- Joins a hip drive to the strut of a worn lifting frame, and lets the strut slide for the wearer's height. One design should serve left and right; 400 a year.
- Datum: drive axis and output face; x up the strut, z outward.
- Drive: 70 mm pilot, seated at z 6; M4 at radius 41, at 0, 64, 120, 180, 240 and 296°.
- Strut: tube 30 wide and 16 thick, centred at z -2.25. Its end moves from x 64 to 176. A screw head, 5.5 across and 3 high, stands on its outer face and travels from x 80 to 192.
- Strut's collar: at x 212, two M3 at y ±21, z -2.25.
- Closing plate: at z -10.5, M4 at x 50, 118 and 182, y ±21.
- Side cover: M3 at y ±25.5, x 118 and 182, z 6.
- Stop pins of 5 mm at radius 42, 46.5° forward and 103.5° back from the strut.
- Cables pass from the tube to the drive's outer side.
- Load: 70 N m about the drive's axis.

A ring for the drive and a channel for the strut, milled as one piece, need no joint where the torque turns the corner. I take 7075 and mill the channel's side first, then the drive's.

The ring is 5 mm thick. The channel is 30.4 mm wide, so the strut slides with 0.2 mm a side. Its flanks are 3.5 mm thick and 19.5 high. They carry 70 N m as a couple: 70 / 0.034 = 2.1 kN in each, or 30 MPa. The strut's end also pushes one flank sideways, and worst at x 148, about midway between two screws: with the channel's end as the other support, 70 / 0.064 = 1.1 kN. A flank held fast at these screws, 64 mm apart, bends with 1.1 x 64 / 8 = 8.8 N m; over 19.5 x 3.5² / 6 = 40 mm³ that is 220 MPa. With the couple it makes 250, about half of 7075's yield. So between the screws I cut the outside back to the flanks, and leave full width only where threads need it.

A slot 21 mm wide in the channel's floor gives the strut's screw head its travel, and its end keeps the strut from coming out. A window 18 x 26 at x 59 lets the cables through. The stop pins' holes are made on both sides of the centre line, so the same frame fits either hip.

CAD program (CadQuery, mm):

```python
"""Hip frame. A ring for the drive, and a channel in which the strut slides"""

import math
import cadquery as cq

PITCH = {2: 0.4, 2.5: 0.45, 3: 0.5, 4: 0.7, 5: 0.8, 6: 1}
CLEAR = {2: 2.2, 2.5: 2.7, 3: 3.4, 4: 4.5, 5: 5.5, 6: 6.6}
CAP_HEAD = {3: (5.5, 3, 2.5), 6: (10, 6, 5)}  # ISO 4762: across, high, key
SUNK_HEAD = 2.24
TIGHT = 0.02
LEAD = 0.3
NOSE_D = 70
MOUNT_Z = 6
MOUNT_R = 41
MOUNT_ANGLES = (0, 64, 120, 180, 240, 296)
PLATE_Z, PLATE_R = 1, 47.5  # the ring that a drive is bolted to
STOP_R = 42
STOP_PIN = (5, 20)
FRAME_L, FRAME_IN, FRAME_OUT, FRAME_HALF, FRAME_WALL = 212, -10.5, 9, 25.5, 3.5
CHANNEL_START, CHANNEL_HALF = 40, 15.2
FRAME_SCREW_Y, FRAME_SCREWS_X, SIDE_SCREW_Z = 21, (50, 118, 182), 6
SIDE_THREAD, COLLAR_THREAD = 6, 8.5  # depths
HIP_STOP_ANGLES = (46.5, -103.5)  # from the strut, forward positive
STRUT_Z = -2.25
LOCK_STEP = 14
LOCK_COUNT = 9
STRUT_TRAVEL = LOCK_STEP * (LOCK_COUNT - 1)
STRUT_STOP_X, FRAME_WINDOW_W, LOOM_WINDOW = 80, 21, (59, 18, 26)  # a screw's head runs in a window of the frame and keeps the strut in; the looms' window: middle, length, width


def cos(angle):
    return math.cos(math.radians(angle))


def sin(angle):
    return math.sin(math.radians(angle))


def polar(radius, angle):
    return radius * cos(angle), radius * sin(angle)


def both_sides(corners):
    return [*corners, *[(x, -y) for x, y in reversed(corners)]]


def blind_thread(d, depth):
    """A tapped hole down from z = 0; the drill goes three pitches further."""
    core, drilled = d - PITCH[d], depth + 3 * PITCH[d]
    return (
        cq.Workplane("XZ")
        .polyline([(0, 0), (d / 2, 0), (d / 2, -depth), (core / 2, -depth), (core / 2, -drilled), (0, -drilled - 0.3 * core)])
        .close()
        .revolve(360, (0, 0), (0, 1))
        .val()
    )


def at_level(z, down=False):
    """A work plane square to z; holes go into it against its normal."""
    return cq.Workplane(cq.Plane((0, 0, z), (1, 0, 0), (0, 0, -1 if down else 1)))


slim, (first, middle, last) = CHANNEL_HALF + FRAME_WALL, FRAME_SCREWS_X
flank = [(first + 8, -FRAME_HALF), (first + 17, -slim), (middle - 15, -slim), (middle - 6, -FRAME_HALF), (middle + 6, -FRAME_HALF), (middle + 15, -slim),
         (last - 15, -slim), (last - 6, -FRAME_HALF), (FRAME_L, -FRAME_HALF)]
frame = (
    at_level(FRAME_IN)
    .polyline(both_sides([(CHANNEL_START, -FRAME_HALF), *flank]))
    .close()
    .extrude(FRAME_OUT - FRAME_IN)
)
frame = (
    frame.edges("|Z")
    .filter(lambda e: abs(abs(e.Center().y) - FRAME_HALF) < 0.01 and first < e.Center().x < FRAME_L - 1)
    .fillet(4)
)
frame = frame.edges("|Z").filter(lambda e: abs(abs(e.Center().y) - slim) < 0.01).fillet(7)
frame = frame.edges("|Z and <X").fillet(3)

# the plate: a large round, drawn by tangents to two small ones
corner_x, corner_y, corner_r = first + 1, FRAME_HALF - 4, 4
lean = math.degrees(math.atan2(corner_y, corner_x) + math.acos((PLATE_R - corner_r) / math.hypot(corner_x, corner_y)))
(round_x, round_y), (end_x, end_y), (mid_x, mid_y) = polar(PLATE_R, lean), polar(corner_r, lean), polar(corner_r, lean / 2)
plate = (
    at_level(PLATE_Z)
    .moveTo(round_x, -round_y)
    .lineTo(corner_x + end_x, -corner_y - end_y)
    .threePointArc((corner_x + mid_x, -corner_y - mid_y), (corner_x + corner_r, -corner_y))
    .lineTo(corner_x + corner_r, corner_y)
    .threePointArc((corner_x + mid_x, corner_y + mid_y), (corner_x + end_x, corner_y + end_y))
    .lineTo(round_x, round_y)
    .threePointArc((-PLATE_R, 0), (round_x, -round_y))
    .close()
    .extrude(MOUNT_Z - PLATE_Z)
)
frame = frame.union(plate)

# room for the drive
frame = frame.cut(at_level(MOUNT_Z).center(first + 1 - 15, 0).rect(30, 2 * PLATE_R).extrude(FRAME_OUT - MOUNT_Z))

# the channel
frame = frame.cut(at_level(FRAME_IN).center(FRAME_L / 2, 0).rect(FRAME_L, 2 * CHANNEL_HALF).extrude(PLATE_Z - FRAME_IN))
frame = frame.cut(
    at_level(PLATE_Z)
    .polyline(both_sides([(first + 6, -CHANNEL_HALF), (FRAME_L, -CHANNEL_HALF)]))
    .close()
    .extrude(MOUNT_Z - PLATE_Z)
    .edges("|Z and <X")
    .fillet(6)
)

# windows for the looms, and for the strut's stop screw
frame = frame.cut(
    at_level(PLATE_Z)
    .center(LOOM_WINDOW[0], 0)
    .rect(*LOOM_WINDOW[1:])
    .extrude(FRAME_OUT - PLATE_Z)
    .edges("|Z")
    .fillet(6.5)
)
frame = frame.cut(
    at_level(PLATE_Z)
    .center(STRUT_STOP_X + STRUT_TRAVEL / 2, 0)
    .slot2D(STRUT_TRAVEL + CAP_HEAD[3][0] + 4, FRAME_WINDOW_W)
    .extrude(FRAME_OUT - PLATE_Z)
)

# what a drive needs: the pilot's bore, and six countersunk holes
frame = frame.copyWorkplane(at_level(MOUNT_Z)).cskHole(NOSE_D, NOSE_D + 2 * LEAD, 90)
frame = (
    frame.copyWorkplane(at_level(PLATE_Z, down=True))
    .pushPoints([polar(MOUNT_R, angle) for angle in MOUNT_ANGLES])
    .cskHole(CLEAR[4], SUNK_HEAD * 4, 90)
)

# the stop pins, for either side
pin_hole = STOP_PIN[0] - TIGHT
frame = (
    frame.copyWorkplane(at_level(PLATE_Z, down=True))
    .pushPoints([polar(STOP_R, side * angle) for angle in HIP_STOP_ANGLES for side in (1, -1)])
    .cskHole(pin_hole, pin_hole + 2 * LEAD, 90)
)

frame = frame.cut(
    at_level(FRAME_IN, down=True)
    .pushPoints([(x, side * FRAME_SCREW_Y) for x in FRAME_SCREWS_X for side in (1, -1)])
    .eachpoint(blind_thread(4, 8), True)
)
for side in (1, -1):
    frame = frame.cut(
        cq.Workplane(cq.Plane((0, side * FRAME_HALF, SIDE_SCREW_Z), (1, 0, 0), (0, side, 0)))
        .pushPoints([(x, 0) for x in FRAME_SCREWS_X[1:]])
        .eachpoint(blind_thread(3, SIDE_THREAD), True)
    )
frame = frame.cut(
    cq.Workplane("YZ", origin=(FRAME_L, 0, STRUT_Z))
    .pushPoints([(side * FRAME_SCREW_Y, 0) for side in (1, -1)])
    .eachpoint(blind_thread(3, COLLAR_THREAD), True)
)

result = frame
```
